- The trailing arm that carries a hub motor of a delivery robot and lets it swing 8 degrees each way.
- Datum: the motor's axle centre; measures run forward and up, in the arm's middle plane.
- Pivot: 68 forward, 10 down. Two flanged bushes, 12 x 14 x 12 with 1 mm flanges, turn on a sleeve whose journal is 34.2 long.
- Motor axle: 16 mm with flats 12 across, lying level. It must drop out downward. A flat steel cap, 8 mm thick, with two M6 screws 28 apart holds it.
- Damper: an eye 10 wide on an 8 mm pin, 12 behind the axle and 33 above it.
- The pivot's bracket has its base 28 below the datum.
- Loads: motor torque 25.5 N m at the axle; up to 400 N upward at the tyre, whose middle is 58.5 mm outboard.
- 1,600 a year, both sides of the robot.

Two bores and an axle seat that must stay parallel call for a milled block. 6061-T6 is light, takes threads and can be anodised. Keeping it symmetrical about its middle plane makes one piece serve left and right.

Its width is 32 mm: with two 1 mm flanges it leaves 0.2 mm of play on the 34.2 journal. The bushes' middles are then 22 mm apart, and 400 N at 58.5 mm loads each with about 1.1 kN, or 8 N/mm². Both bores have 6 mm of wall and a lead-in for pressing and pinning.

The axle lies in a slot 16.1 wide, open below. The underside stops 0.3 mm short of the lower flat, so the cap squeezes the axle and not the block. Peak torque presses half a flat, 5.3 x 32 mm, with 3.6 kN, about 21 N/mm² on average. The M6 threads hold nearly 12 mm of screw.

Two lugs with an 11 mm slot take the damper's eye. The nose is rounded and stays 5 mm above the bracket's base when level.

The model, in build123d:

```python
"""Axle block. The origin lies on the floor, 70 mm below the axle's centre; x runs backward, y across the robot and z up."""

from build123d import *

HEAVY_PLATE = 8
TYRE_D = 140
AXLE_D = 16
AXLE_FLATS = 12
AXLE_Z = TYRE_D / 2
PIVOT_Y = -68
PIVOT_Z = 60
BLOCK_W = 32
BLOCK_TOP = 89
PIVOT_WALL = 13
CAP_L, CAP_BOLTS, CAP_GAP, AXLE_PLAY = 44, 28, 0.3, 0.1
BUSH_D = 14
PIN_D = 8
DAMPER_FOOT = (12, 103)
DAMPER_Z = 163
LUG = 10
EYE_SLOT = 11
SIDES = (1, -1)


def block(x, y, z):
    """A box between pairs of coordinates."""
    return Solid.make_box(abs(x[1] - x[0]), abs(y[1] - y[0]), abs(z[1] - z[0]), Plane((min(x), min(y), min(z))))


def polygon(plane, points, radii=0):
    """A closed outline with one radius, or one for each corner."""
    radii = radii if isinstance(radii, (list, tuple)) else [radii] * len(points)
    with BuildSketch(plane) as outline:
        with BuildLine():
            Polyline(*points, close=True)
        make_face()
        for point, r in zip(points, radii):
            if r:
                fillet(outline.vertices().sort_by_distance(Vector(point))[0], r)
    face = outline.sketch.face()
    return face if face.normal_at().dot(plane.z_dir) > 0 else -face


def holes(plane, d, points):
    with BuildSketch(plane) as circles:
        with Locations(*points):
            Circle(d / 2)
    return circles.sketch


LEAD_IN = 0.5
BLOCK_BORES = [(BUSH_D, (PIVOT_Y, PIVOT_Z)), (PIN_D, DAMPER_FOOT)]
BLOCK_NOSE, BLOCK_SOLE, BLOCK_SLOT_Z = PIVOT_Y - PIVOT_WALL, AXLE_Z - AXLE_FLATS / 2 + CAP_GAP, DAMPER_FOOT[1] - 9
CAP_Z, AXLE_SCREWS = AXLE_Z - AXLE_FLATS / 2 - HEAVY_PLATE, [(j * CAP_BOLTS / 2, 0) for j in SIDES]
THREAD_DEPTH = 17


def block_outline():
    low, waist, (y, z) = PIVOT_Z - PIVOT_WALL, -CAP_L / 2 - 8, DAMPER_FOOT
    points = ((BLOCK_NOSE, low), (PIVOT_Y + PIVOT_WALL, low), (waist, BLOCK_SOLE), (y + LUG, BLOCK_SOLE), (y + LUG, z + LUG), (y - LUG, z + LUG), (y - LUG, BLOCK_TOP), (waist, BLOCK_TOP),
              (BLOCK_NOSE, PIVOT_Z + PIVOT_WALL))
    return polygon(Plane.XZ, points, (8, 8, 8, 1, LUG - 1, LUG - 1, 7, 20, 12))


def reamed(bores):
    """Bores across the block, with a lead-in at both mouths."""
    y = BLOCK_W / 2
    with BuildPart() as tools:
        for d, (x, z) in bores:
            half = ((d / 2 + LEAD_IN, y), (d / 2, y - LEAD_IN))
            add(turned([(0, y), *half, *((r, -v) for r, v in half[::-1]), (0, -y)]).moved(Pos(x, 0, z) * Rot(90, 0, 0)))
    return tools.part


def turned(profile):
    """A profile of radius and height, revolved about z."""
    with BuildPart() as body:
        revolve(polygon(Plane.XZ, profile), Axis.Z)
    return body.part


seat = (AXLE_D + AXLE_PLAY) / 2
with BuildPart() as arm:
    extrude(block_outline(), BLOCK_W / 2, both=True)
    add(reamed(BLOCK_BORES), mode=Mode.SUBTRACT)
    add(block((-CAP_L, CAP_L), (-EYE_SLOT / 2, EYE_SLOT / 2), (BLOCK_SLOT_Z, DAMPER_Z)), mode=Mode.SUBTRACT)
    add(block((-seat, seat), (-BLOCK_W, BLOCK_W), (CAP_Z, AXLE_Z + AXLE_FLATS / 2)), mode=Mode.SUBTRACT)  # takes the hub motor's axle, 16 with flats 12 across
    extrude(holes(Plane.XY.offset(BLOCK_SOLE), 6, AXLE_SCREWS), THREAD_DEPTH, mode=Mode.SUBTRACT)

result = arm.part
```
